Water leaves a grinder's tank through a socket under its floor, and a tap screws into that socket.

- Tank floor: stainless steel 304, 1.5 mm thick, with a 12 mm hole.
- The tank stands on a 4 mm shelf with a 36 mm hole round the outlet. The shelf's front and rear edges turn down to 40 mm below the tank floor and hide what lies above that level.
- Tap: G1/4 male thread, 9 mm long. Its T handle reaches from the socket's end downward and must be turned by a gloved hand from in front.
- Tap, valve and fittings weigh about 0.26 kg and get knocked.
- Pressure is about 0.05 bar; water stands in it for weeks.
- 300 are needed each year.

A standing joint in water calls for the tank's own metal, so the socket is stainless 304, welded to the floor and passivated. It is turned from 25 mm bar.

The length is set by the hand. At 45 mm the socket ends 5 mm below the shelf's turned-down edges, so the tap's handle hangs free of them.

The bore is 11.8 mm. That is the tapping size for G1/4, so one drill serves for both waterway and thread. The thread is 12 mm deep and takes the tap's 9 mm with room to tighten.

An outside diameter of 24 mm leaves 5.4 mm of wall round the thread, which stands up to knocks on the tap. It also leaves 6 mm all round in the shelf's hole, so the tank can be lowered into place without exact aim. The outer edges have 0.5 mm chamfers.

The model, in build123d:

```python
"""Outlet socket, drawn upside down: z = 0 is the end welded under the tank floor, and z runs down to the tap's thread."""

import math
from build123d import *

LEAD = -0.5  # lead-in chamfer
G14 = 13.157
OUTLET_D = 24
OUTLET_L = 45


def chamfered(corners):
    """The corners, with each chamfer as its two ends."""
    out = []
    for before, corner, after in zip([corners[-1], *corners], corners, [*corners[1:], corners[0]]):
        if len(corner) == 3 and corner[2] < 0:
            for other in (before, after):
                part = -corner[2] / math.dist(corner[:2], other[:2])
                out.append(tuple(corner[i] + (other[i] - corner[i]) * part for i in (0, 1)))
        else:
            out.append(corner)
    return out


def outline(corners, plane=Plane.XY):
    corners = chamfered(corners)
    with BuildSketch(plane) as sketch:
        Polygon(*[c[:2] for c in corners], align=None)
        for x, y, radius in (c for c in corners if len(c) == 3):
            fillet(sketch.vertices().sort_by_distance((x, y, 0))[0], radius)
    return sketch.sketch


def turned(corners):
    """A half section (radius, z), turned about z."""
    with BuildPart() as solid:
        revolve(outline(corners, Plane.XZ), Axis.Z)
    return solid.part


OUTLET = [(5.9, 0), (OUTLET_D / 2, 0, LEAD), (OUTLET_D / 2, OUTLET_L, LEAD), (5.9, OUTLET_L)]
OUTLET_THREAD = 12

with BuildPart() as socket:
    add(turned(OUTLET))
    with Locations((0, 0, OUTLET_L)):
        Hole(G14 / 2, OUTLET_THREAD)  # G1/4

result = socket.part
```
